This is the fixed body of a remote camera head: it hangs from a plate, holds the pan drive and houses its electronics. Twelve a year, used outdoors under a fabric cover.

From the middle of the top face, x along the carrier's crossbar:
- Plate: M8 screws at x ±30, y ±48.
- Pan unit, lowered in from above: 84 mm round, with ears 35 x 109 mm (long in y) that rest 27 mm down; M4 screws at x ±8, y ±49. Its 80 mm drive leaves through the bottom and wears an 86.6 mm snap ring, 46 mm down, which must land on the floor if the drive's own screws let go.
- Two boards, 28 x 70 mm, centred at x ±56.5, each with two M3 screws set diagonally, 20 mm apart in x and 62 in y.
- Panels, 128 x 50 mm, on both x faces; M3 screws on 98 x 36 mm. The one at -x carries sockets 10 mm deep and two guard handles, whose M3 button heads stand behind it at y ±58, 18 mm above and below its middle; the other carries a 52 x 40 mm display, centred at y -16.
- On each y face, an open bay of 104 x 42 x 24 mm with a contact block at its back; M3 screws 27 mm down, at x 3 and 33 on the +y face and x -3 and -33 on the -y face.
- Load: 286 N down, 29 N m sideways.

One block can carry the drive's weight and house the boards, so I hollow it from 6061 billet. At twelve a year a casting pattern wouldn't pay, and the seats would need milling anyway.

The body is 148 x 174 x 58 mm with a 4 mm floor. A round room of 90 mm clears the pan unit, and rooms 29 mm wide at each side take the boards. The ears rest on ledges 27 mm down, so the camera's weight presses on metal and the M4 screws only resist tilting. An 80.4 mm hole lets the drive through but not its snap ring, which overlaps the rim by 3.1 mm all round. As drawn, though, a falling ring strikes the boards first: their inner edges are 42.5 mm from the middle, and the ring reaches 43.3 mm. Each board needs a notch in the middle of that edge, 1.5 mm deep and 20 mm long.

The M8 threads are 17 mm deep. Sideways load, at worst on a diagonal, adds 29,000 x √(1/120² + 1/192²) = 285 N to one screw's 72 N of weight.

Recesses behind the panels open into the board rooms for plugs and sockets. The tight spot is the web behind the display, which is only 1 mm thick. It carries no load, but needs a light last cut.

The model, in FreeCAD:

```python
"""Head base."""

import FreeCAD as App
import Part
from FreeCAD import Vector

PITCH = {2.5: 0.45, 3: 0.5, 4: 0.7, 5: 0.8, 6: 1, 8: 1.25, 12: 1.5, 24: 1}
BAR = 40
BAR_BOTTOM = -170
SMALL_HOLES = [(-31, -10), (31, 10)]
HEAD_PLATE, HEAD_GRID = (240, 200, 4), (60, 96)
BASE_TOP, BASE_SIZE, BASE_FLOOR, BAY = BAR_BOTTOM - BAR - HEAD_PLATE[2], (148, 174, 58), 4, (104, 42, 24)
PANEL_GRID = (98, 36)
HANDLE_Y = 58
HANDLE_SPAN = 36
DISPLAY = (48, 36)
DISPLAY_Y = -16
BOARD_X = 56.5
MOTOR_D = 80
MOTOR_REAR = 41
MOUNT_R = 42
PAN_FACE = -280
X, Y = Vector(1, 0, 0), Vector(0, 1, 0)


def pos(x=0, y=0, z=0):
    return App.Placement(Vector(x, y, z), App.Rotation())


def at(point, axis, x):
    """A place at point whose z lies along axis: out of the metal, for holes and screws."""
    return App.Placement(Vector(*point), App.Rotation(x, axis.cross(x), axis, "ZXY"))


def grid_of(size, on=pos()):
    return [on * pos(i * size[0] / 2, j * size[1] / 2) for i in (-1, 1) for j in (-1, 1)]


def upright(shape):
    """The edges of an upright prism that run along z."""
    return [e for e in shape.Edges if e.BoundBox.ZLength > shape.BoundBox.ZLength / 2]


def block(size, depth):
    """A rectangular block, centred in x and y, with its top at z = 0."""
    return Part.makeBox(size[0], size[1], depth, Vector(-size[0] / 2, -size[1] / 2, -depth))


def remove(body, tool, places):
    tools = [tool.transformed(place.toMatrix()) for place in places]
    return body.cut(tools).removeSplitter()


def pocket(body, places, size, depth, r=0):
    """A rectangle with round corners, cut down from each place."""
    tool = block(size, depth)
    if r:
        tool = tool.makeFillet(r, upright(tool))
    return remove(body, tool, places)


def drill(body, places, d, depth):
    return remove(body, Part.makeCylinder(d / 2, depth, Vector(0, 0, -depth)), places)


def tap(body, places, d, depth):
    """A blind thread, with the tap drill running on under it."""
    body = drill(body, places, d, depth)
    return drill(body, places, d - PITCH[d], depth + 3 * PITCH[d])


LEDGE_Z = PAN_FACE + MOTOR_REAR - 2 - BASE_TOP
EAR_GRID = (16, 98)
SOCKET_SIDE, DISPLAY_SIDE = (at((s * BASE_SIZE[0] / 2, 0, -BASE_SIZE[2] / 2), X * s, Y * s) for s in (-1, 1))
BAYS = [at((0, s * BASE_SIZE[1] / 2, -BASE_SIZE[2] / 2 + 2), Y * s, X * -s) for s in (-1, 1)]
BAY_CONTACT = pos(-18, 0, -BAY[2])
BASE_BOARDS = [
    App.Placement(Vector(s * BOARD_X, 0, BASE_FLOOR - BASE_SIZE[2]), App.Rotation(Vector(0, 0, 1), 90))
    for s in (-1, 1)
]

wide, long, high = BASE_SIZE
base = block((wide, long), high)
base = base.makeChamfer(14, upright(base))
base = base.makeFillet(6, upright(base))

# room
room_depth = high - BASE_FLOOR
base = drill(base, [pos()], 2 * (MOUNT_R + 3), room_depth)
base = pocket(base, [pos(BOARD_X, 0), pos(-BOARD_X, 0)], (29, 84), room_depth, 7)
base = pocket(base, [pos()], (2 * BOARD_X, 56), room_depth)

base = pocket(base, [pos()], (36, 110), -LEDGE_Z, 7)
base = drill(base, [pos(0, 0, BASE_FLOOR - high)], MOTOR_D + 0.4, BASE_FLOOR)
base = tap(base, grid_of(EAR_GRID, pos(0, 0, LEDGE_Z)), 4, 11)
base = tap(base, grid_of(HEAD_GRID), 8, 17)
base = drill(base, [b * pos(*h) for b in BASE_BOARDS for h in SMALL_HOLES], 3, BASE_FLOOR)
base = pocket(base, BAYS, BAY, BAY[2], 7)
base = tap(base, [b * BAY_CONTACT * pos(x, 0) for b in BAYS for x in (-15, 15)], 3, 5)
base = pocket(base, [SOCKET_SIDE * pos(0, 4)], (68, 36), 4, 7)
base = pocket(base, [DISPLAY_SIDE * pos(DISPLAY_Y, 0)], (DISPLAY[0] + 4, DISPLAY[1] + 4), 2, 3.5)
base = pocket(base, [DISPLAY_SIDE * pos(DISPLAY_Y, 7)], (24, 16), 4, 3.5)
for side in (SOCKET_SIDE, DISPLAY_SIDE):
    base = tap(base, grid_of(PANEL_GRID, side), 3, 7)
base = drill(base, grid_of((2 * HANDLE_Y, HANDLE_SPAN), SOCKET_SIDE), 8, 3)  # room for the handles' screw heads

result = base
Part.show(result)
```
